Here is the end piece of a 20 kg robot arm, the one that grippers bolt to. The tool face must follow ISO 9409-1-50-4-M6, with its threads at 0°, 90° and so on.

Datum is the tool face, heights run toward the arm. The piece above is 113 mm across. It has a seat at 35 mm in a 107 mm recess 2 mm deep, M3 threads on a 50 circle from 45° at 90° steps, from 35 to 42 mm, and a 5 mm dowel hole on a 97.5 circle at 45°. A soft ring, 107 to 113 mm across, needs a 3.5 mm gap under its rim at 33 mm.

An 86 mm circuit board hangs with its underside at 32.4 mm, with plugs down to 25 and eight lamps that shine outward from 22.5° at 45° steps. It has four 10 mm holes, in line with the M3 threads. In the side, at about 18 mm, go two M12 buttons at 180° and 270°, with heads 14 mm across and 3.4 mm high, and an M12 socket at 90°, with a head 15 mm across and 7 mm high. Their bodies reach in to 40 mm from the axis. Heads must not stand proud.

Load is 24 N m of tilt at rest and 204 N m of twist at peak. 400 a year, IP54.

The standard fixes the face: a 63 mm boss, a 31.5 mm recess, four M6 threads and a 6 mm dowel hole. The rest is a cup turned from 6061 bar, 113 mm across, finished on the mill, tumbled and anodised.

The fixing screws would need holes of their own in that face. Instead there are four dowel holes, and an M3 screw sits at the bottom of each, 10.5 mm down, below the 6 mm that a dowel uses. Each screw runs up a 9 mm post that ends level with the spigot, so it clamps through solid metal.

The middle stays thick for M6 threads 12.5 mm deep. Round it a channel, 63 to 88 mm across, makes room for the buttons' and the socket's bodies and leaves a 4 mm floor. The 12.5 mm side wall holds their threads and recesses.

Eight slots, 10 mm wide, let the lamps shine out to the soft ring. A 5 mm dowel takes the twist.

The part in FreeCAD (millimetres):

```python
"""Tool flange. Z runs toward the arm; z = 0 is the turning seam of J6, the arm's last joint, and the tool face is at z = -46."""

import math
import FreeCAD as App
import Part
from FreeCAD import Vector

FLANGE_REACH = 120  # J5 to the tool flange's face
PITCH = {2.5: 0.45, 3: 0.5, 4: 0.7, 5: 0.8, 6: 1, 8: 1.25, 10: 1.5, 12: 1, 23: 1}  # M12 and M23 are the fine threads of panel parts
DRILL_POINT = 140
EDGE = 0.5  # lead-in chamfer
PILOT_PLAY = 0.06  # comes off the spigot
NECK_AT = 74
HEAD_D, HEAD_LENGTH = 113, FLANGE_REACH - NECK_AT
HEAD_BASE_T, LIGHT_H, LIGHT_BORE = 13, 3.5, 107
HEAD_RECESS = 2
HEAD_ROOM = 88
HEAD_ROOM_Z = -35
HEAD_ISLAND_Z = -28
HEAD_SCREW_SINK = 10.5
HEAD_SCREW_HOLE, HEAD_SCREW_SEAT = 3.2, 5.9  # ISO 273 fine: the shank keeps the screw's head off a seat that must stay under the dowel hole's size
POST_D = 9
HEAD_CIRCLE, HEAD_DOWEL_ANGLE, HEAD_DOWEL = 97.5, 45, (5, 16)  # the dowel takes J6's torque
LAMPS, FIRST_LAMP, LAMP_SLOT = 8, 22.5, 10
BOSS_D, BOSS_H, TOOL_RECESS, TOOL_RECESS_DEPTH = 63, 7, 31.5, 6.2  # ISO 9409-1-50-4-M6
BOSS_FILLET, HEAD_ROUND = 1.5, 1.5
TOOL_CIRCLE, TOOL_THREAD, TOOL_THREAD_DEPTH, TOOL_DOWEL, TOOL_DOWEL_DEPTH = 50, 6, 12.5, 6, 6
PANEL_Z, PANEL_THREAD = -27.5, 12
BUTTON_ANGLES, BUTTON_RECESS = (180, 270), (15, 4)
SOCKET_ANGLE, SOCKET_RECESS = 90, (19, 7.5)
TOOL_HOLES, FIRST_TOOL_DOWEL = 4, 45
HEAD_JOINT_Z = HEAD_RECESS - HEAD_BASE_T

UP, DOWN = Vector(0, 0, 1), Vector(0, 0, -1)


def polar(radius, angle, z=0):
    return Vector(radius * math.cos(math.radians(angle)), radius * math.sin(math.radians(angle)), z)


def circle_of(diameter, count, first=0, z=0):
    return [polar(diameter / 2, first + 360 * k / count, z) for k in range(count)]


def chamfered(outline):
    """The corners (r, z) of an outline; a third number chamfers that corner."""
    corners = []
    for k, (r, z, *size) in enumerate(outline):
        for other in (outline[k - 1], outline[(k + 1) % len(outline)]) if size else ():
            share = size[0] / math.dist((r, z), other[:2])
            corners.append((r + (other[0] - r) * share, z + (other[1] - z) * share))
        corners += [] if size else [(r, z)]
    return corners


def revolved(outline):
    points = [Vector(r, 0, z) for r, z in chamfered(outline)]
    face = Part.Face(Part.makePolygon(points + points[:1]))
    return face.revolve(Vector(0, 0, 0), UP, 360)


def drilled(outline, spots, normal):
    """The metal that these holes take away; the normal points out of the metal."""
    cuts = []
    for spot in spots:
        cutter = revolved(outline)
        cutter.Placement = App.Placement(spot, App.Rotation(UP, normal))
        cuts.append(cutter)
    return cuts


def plain(d, depth):
    return [(0, 1), (d / 2, 1), (d / 2, -depth), (0, -depth)]


def drill_end(core, depth, full_depth):
    point = core / 2 / math.tan(math.radians(DRILL_POINT / 2))
    return [(core / 2, -depth), (core / 2, -full_depth), (0, -full_depth - point)]


def tapped(d, depth):
    return [(0, 1), (d / 2, 1), (d / 2, -depth)] + drill_end(d - PITCH[d], depth, depth + 2 * PITCH[d])


def reamed(d, depth):
    r, sink = d / 2, d / 2 + 0.3
    return [(0, 1), (sink, 1), (sink, 0), (r, r - sink), (r, -depth)] + drill_end(d - 0.2, depth, depth + 0.55)


def counterbored(d, depth, seat):
    r, seat_r = d / 2, seat[0] / 2
    return [(0, 1), (seat_r, 1), (seat_r, -seat[1]), (r, -seat[1]), (r, -depth), (0, -depth)]


def head_spots(z):
    return circle_of(TOOL_CIRCLE, TOOL_HOLES, FIRST_TOOL_DOWEL, z)


def tool_flange_outline():
    top, step, face, end = HEAD_JOINT_Z, -HEAD_BASE_T - LIGHT_H, BOSS_H - HEAD_LENGTH, -HEAD_LENGTH
    spigot, boss = (LIGHT_BORE - PILOT_PLAY) / 2, BOSS_D / 2
    return [(0, end + TOOL_RECESS_DEPTH), (TOOL_RECESS / 2, end + TOOL_RECESS_DEPTH), (TOOL_RECESS / 2, end, EDGE), (boss, end, EDGE), (boss, face),
            (HEAD_D / 2, face), (HEAD_D / 2, step, 0.3), (spigot, step), (spigot, top, EDGE), (HEAD_ROOM / 2, top, EDGE), (HEAD_ROOM / 2, HEAD_ISLAND_Z), (0, HEAD_ISLAND_Z)]


def tool_flange_holes():
    top, face, wall = HEAD_JOINT_Z, -HEAD_LENGTH, (HEAD_D - HEAD_ROOM) / 2 + 1
    cuts = []
    # head screw holes and head dowel hole
    cuts += drilled(plain(HEAD_SCREW_HOLE, HEAD_LENGTH + HEAD_JOINT_Z - HEAD_SCREW_SINK), head_spots(top), UP)
    cuts += drilled(reamed(HEAD_DOWEL[0], HEAD_DOWEL[1] / 2), [polar(HEAD_CIRCLE / 2, HEAD_DOWEL_ANGLE, top)], UP)
    # tool threads, head screw seats and tool dowel holes
    cuts += drilled(tapped(TOOL_THREAD, TOOL_THREAD_DEPTH), circle_of(TOOL_CIRCLE, TOOL_HOLES, 0, face), DOWN)
    cuts += drilled(plain(HEAD_SCREW_SEAT, HEAD_SCREW_SINK), head_spots(face), DOWN)
    cuts += drilled(reamed(TOOL_DOWEL, TOOL_DOWEL_DEPTH), head_spots(face), DOWN)
    # button and socket threads
    panels = [(angle, BUTTON_RECESS) for angle in BUTTON_ANGLES] + [(SOCKET_ANGLE, SOCKET_RECESS)]
    for angle, seat in panels:
        cuts += drilled(counterbored(PANEL_THREAD, wall, seat), [polar(HEAD_D / 2, angle, PANEL_Z)], polar(1, angle))
    return cuts


flange = revolved(tool_flange_outline())
for shoulder_r, radius in ((BOSS_D / 2, BOSS_FILLET), (HEAD_D / 2, HEAD_ROUND)):
    shoulder = [e for e in flange.Edges if isinstance(e.Curve, Part.Circle)
                and abs(e.CenterOfMass.z - (BOSS_H - HEAD_LENGTH)) < 0.1 and abs(e.Curve.Radius - shoulder_r) < 0.01]
    flange = flange.makeFillet(radius, shoulder)

# a channel for the buttons' and the socket's bodies
channel_h = HEAD_ISLAND_Z - HEAD_ROOM_Z
channel = Part.makeCylinder(HEAD_ROOM / 2, channel_h, Vector(0, 0, HEAD_ROOM_Z))
channel = channel.cut(Part.makeCylinder(BOSS_D / 2, channel_h, Vector(0, 0, HEAD_ROOM_Z)))
flange = flange.cut(channel).removeSplitter()

# the posts end level with the spigot, so that the screws clamp through metal
posts = [Part.makeCylinder(POST_D / 2, HEAD_JOINT_Z - HEAD_ISLAND_Z, spot) for spot in head_spots(HEAD_ISLAND_Z)]
flange = flange.fuse(posts).removeSplitter()

# a slot leads each lamp's light to the ring
slot_length = HEAD_D - HEAD_ROOM
slot = Part.makeBox(slot_length, LAMP_SLOT, LIGHT_H + HEAD_RECESS,
                    Vector((HEAD_CIRCLE - slot_length) / 2, -LAMP_SLOT / 2, -HEAD_BASE_T - LIGHT_H))
slots = [slot.rotated(Vector(0, 0, 0), UP, FIRST_LAMP + 360 * k / LAMPS) for k in range(LAMPS)]
flange = flange.cut(slots).removeSplitter()

flange = flange.cut(tool_flange_holes()).removeSplitter()

result = flange
Part.show(result)
```
